A fire nozzle changes from fog to jet when an outer part slides 25 mm forward along its barrel. Design that part. Distances run forward from the barrel's mouth; positions are for the rear end of the stroke.

- Barrel: 83.6 mm outside, with a shoulder at -128.5. It carries two PTFE guide rings, at -96 and -12, 83.95 mm outside, and an O-ring of 3 mm cord at -68.
- Baffle: its rim, 74 mm across, starts at 6. Water leaves it at about 43° to the axis. To the rear, the water must pass freely; forward, it must be turned into a jet.
- A stainless lug, 6 mm thick, sits at -54 and takes a push of 500 N, 75 mm off the axis. It is bored to suit.
- Keep within 105 mm of the axis, and within 55 mm behind the lug.

Water and grit, 50 a year.

It is a stainless tube with a thick front, so I turn it from hollow bar of 304. The lug is welded on, and the 84 mm bore is ground afterwards, because the heat would pull it out of round.

The bore runs from -128 to 3. Both guide rings and the O-ring stay inside it over the whole stroke; fully forward, the rear ring is still 7 mm in. The offset push tips the sleeve with 500 N × 75 mm = 37.5 N m, which the rings, 84 mm apart, take with about 450 N each.

At the front, the bore steps out to 92 mm and opens in a cone to 104 mm at 12. Drawn back, this mouth lies behind the spreading water. Pushed forward, the bore catches the water beside the baffle's rim.

The lug's seat is 104 mm outside. The front ring, 126 mm across, protects the mouth from knocks.

The model, in OpenSCAD:

```openscad
// Nozzle sleeve, at the rear end of its stroke. Z runs forward along the axis; the barrel's mouth, the brief's zero, lies at z = MOUTH.

$fn = 192;

SLEEVE_START = 262;
MOUTH = 390;
// [radius, z, chamfer]
NOZZLE_SLEEVE = [
    [42, SLEEVE_START, 1.5],
    [50, SLEEVE_START, 1],
    [50, 300],
    [52, 302],
    [52, 358],
    [63, 364],
    [63, MOUTH + 12, 3],
    [52, MOUTH + 12],
    [46, MOUTH + 3],
    [42, MOUTH + 3]
];

function toward(p, q, distance) = p + (q - p) * distance / norm(q - p);

function chamfered(section) =
    let (n = len(section))
    [
        for (k = [0 : n - 1])
            let (p = section[k])
            each len(p) == 2
                ? [p]
                : [
                    for (q = [section[(k + n - 1) % n], section[(k + 1) % n]])
                        toward([p[0], p[1]], [q[0], q[1]], p[2])
                ]
    ];

// The half section of a turned piece, with its chamfers.
module turned(section) {
    polygon(chamfered(section));
}

module lathe_piece(section) {
    rotate_extrude()
        turned(section);
}

lathe_piece(NOZZLE_SLEEVE);
```
